The main plate of a turntable cradles an aircraft's nose wheel and turns at 3 rpm. Datum: its centre, y toward the gate.

A module 6 pinion with 19 teeth runs 597 from the centre and pushes with up to 4.56 kN; its lower face is 3 above your plate's underside. Beams welded below have their inner faces at x ±310 and y −310. A roller track, radii 479 to 548, is also welded below. A cap lies on top, with 25 M10 screws and one M10 bolt placed by its drawing.

The toothed gate pivots at (−358.4, 371.2) in a knuckle of radius 35, and its tip ends at x 388.4 and shuts against your plate's edge at y 327. Two ramps, each pressing 27 kN down and 32 kN outward, bolt on with M16 at x ±332, ±372 or ±402, y ±65.

It works outdoors. We make 40 a year.

A centre distance of 597 with 19 teeth at module 6 gives 180 teeth, 1,092 over the tips. At 3 rpm such a wheel needn't be hobbed. The teeth are laser-cut with the outline from 15 mm S355 and thinned for 1 mm of backlash, which absorbs cutting and welding errors. The pinion covers 12 of the 15, and tooth bending comes to about 170 MPa.

Inside, the plate is cut out 620 wide, flush with the beams. The gate's share of the rim is missing. At the pivot a hollow of R35.5 leaves 0.5 round the knuckle. The gate's tip stops on the plate's edge at y 327. Past its end the gap is 2, and the joint runs out between two whole teeth, so the pinion passes over it.

Twelve M16 threads give each ramp its three places; 15 mm is nearly one diameter of thread. There are also three 22 holes and four 9 holes ahead of the cradle, and a 35 hole on each side.

The model, in CadQuery:

```python
"""Ring plate."""

from math import acos, cos, degrees, pi, radians, sin, sqrt, tan
import cadquery as cq

SIDES = (1, -1)
MODULE = 6
RING_TEETH = 180
BACKLASH = 1
RING_R = MODULE * (RING_TEETH / 2 + 1)
RING_T = 15
CAP_R0 = 445
CAP_SIDE_SCREWS = [(r, a) for a in (18, -20, -43) for r in (468, 510)] + [(510, 0), (464, -66), (464, -82)]  # radius and angle, alike on both sides
CAP_FORK_SCREWS = [(484, 38.5), (484, 34), (515, 34), (514, 139.3), (485, 139), (514, 144), (464, 147)]
CAP_BOLT = (515, 38.5)
CAP_NOTCH = (425, -28)
CHORD_HOLE_YS, CHORD_HOLE_D, CHORD_ROW_XS = (355, 395), 22, (52, 155)  # ahead of the cradle, on the side away from the gate
CRADLE_X, CRADLE_Y = 310, 300
PAD_T = 10
CHORD_Y = CRADLE_Y + PAD_T
HINGE_ANGLE = 134
HINGE_R = 516
KNUCKLE_R = 35
KNUCKLE_BACK = 29
HINGE = cq.Vector(HINGE_R * cos(radians(HINGE_ANGLE)), HINGE_R * sin(radians(HINGE_ANGLE)))
GATE_R = 721
LOCK_Y = 355
LOCK = cq.Vector(HINGE.x + sqrt(GATE_R**2 - (HINGE.y - LOCK_Y) ** 2), LOCK_Y)
GATE_SILL, TIP_X, TIP_GAP = LOCK_Y - 28, LOCK.x + 26, 2
TOOTH_JOINT = (43.2, 42.9)  # where the gate's teeth end, and the ring's
PACKER = (30, 70)
RAMP_SHIFTS = (PACKER[0] - PACKER[1], 0, PACKER[0])
RAMP_BOLT = (372, 65)


def polar(r, angle):
    return r * cos(radians(angle)), r * sin(radians(angle))


def outline(*points):
    """A block as thick as the ring, through (x, y) points."""
    return cq.Workplane("XY").polyline(points).close().extrude(RING_T)


def both(points):
    """The points and their mirror images in x."""
    return [(s * x, y) for s in SIDES for x, y in points]


def holes(points, d):
    return cq.Workplane("XY").pushPoints(points).circle(d / 2).extrude(RING_T)


def half_tooth(teeth, r, backlash):
    """Half the angle that an involute tooth fills at radius r."""
    pitch, pressure = MODULE * teeth / 2, radians(20)
    lean = acos(min(pitch * cos(pressure) / r, 1))
    return degrees((pi * MODULE / 2 - backlash) / 2 / pitch + tan(pressure) - pressure - tan(lean) + lean)


def gear(teeth, backlash):
    """Involute teeth, with a tooth on +x; the nearly straight flank of a large wheel is one arc."""
    pitch = MODULE * teeth / 2
    flank = [(r, half_tooth(teeth, r, backlash)) for r in (pitch + MODULE * k for k in (-1.25, 0, 1))]
    wheel = cq.Workplane("XY")
    for k in range(teeth):
        ahead, back = [[polar(r, 360 * k / teeth + s * half) for r, half in flank] for s in SIDES]
        wheel = wheel.lineTo(*back[0]) if k else wheel.moveTo(*back[0])
        wheel = wheel.threePointArc(back[1], back[2]).lineTo(*ahead[2]).threePointArc(ahead[1], ahead[0])
    return wheel.close()


def at_hinge(s, q):
    """A point s along the rim from the hinge toward the gate, and q outward."""
    c, n = polar(1, HINGE_ANGLE)
    return HINGE.x + q * c + s * n, HINGE.y + q * n - s * c


def hinge_line(s, y):
    """Where the line that lies s along the rim from the hinge crosses y."""
    x0, y0 = at_hinge(s, 0)
    return x0 + (y - y0) / tan(radians(HINGE_ANGLE)), y


def tip_edge(x, angle):
    """The joint between the gate's tip and the ring: along y, then out between two teeth."""
    return [(x, x * tan(radians(angle))), polar(RING_R + 20, angle), (x, RING_R + 60)]


CAP_POINTS = both([polar(*p) for p in CAP_SIDE_SCREWS]) + [polar(*p) for p in CAP_FORK_SCREWS]
RAMP_POINTS = [(RAMP_BOLT[0], s * RAMP_BOLT[1]) for s in SIDES]

cradle = (
    cq.Workplane("XY")
    .box(2 * CRADLE_X, CHORD_Y + GATE_SILL, RING_T, centered=(True, False, False))
    .translate((0, -CHORD_Y, 0))
    .edges("|Z and <Y")
    .fillet(6)
)

# The rim less the cradle and the gate. At the hinge it ends back along the rim, with a hollow for the gate's knuckle.
back = KNUCKLE_BACK + 1.2
ring = (
    gear(RING_TEETH, BACKLASH)
    .extrude(RING_T)
    .cut(cradle)
    .cut(outline(hinge_line(-back, 250), (0, 250), (0, RING_R + 60), at_hinge(-back, 150)))
    .cut(outline((0, GATE_SILL), (TIP_X + TIP_GAP, GATE_SILL), *tip_edge(TIP_X + TIP_GAP, TOOTH_JOINT[1]), (0, RING_R + 60)))
    .cut(holes([(HINGE.x, HINGE.y)], 2 * (KNUCKLE_R + 0.5)))
)

ring = (
    ring.cut(holes([*CAP_POINTS, polar(*CAP_BOLT)], 10))
    .cut(holes(both([(x + shift, y) for x, y in RAMP_POINTS for shift in RAMP_SHIFTS]), 16))
    .cut(holes([(0, -y) for y in (*CHORD_HOLE_YS, CAP_R0 - 5)], CHORD_HOLE_D))
    .cut(holes(both([(x, 10 - CHORD_HOLE_YS[0]) for x in CHORD_ROW_XS]), 9))
    .cut(holes(both([(CAP_NOTCH[0] - 25, CAP_NOTCH[1])]), 35))
)

result = ring
```
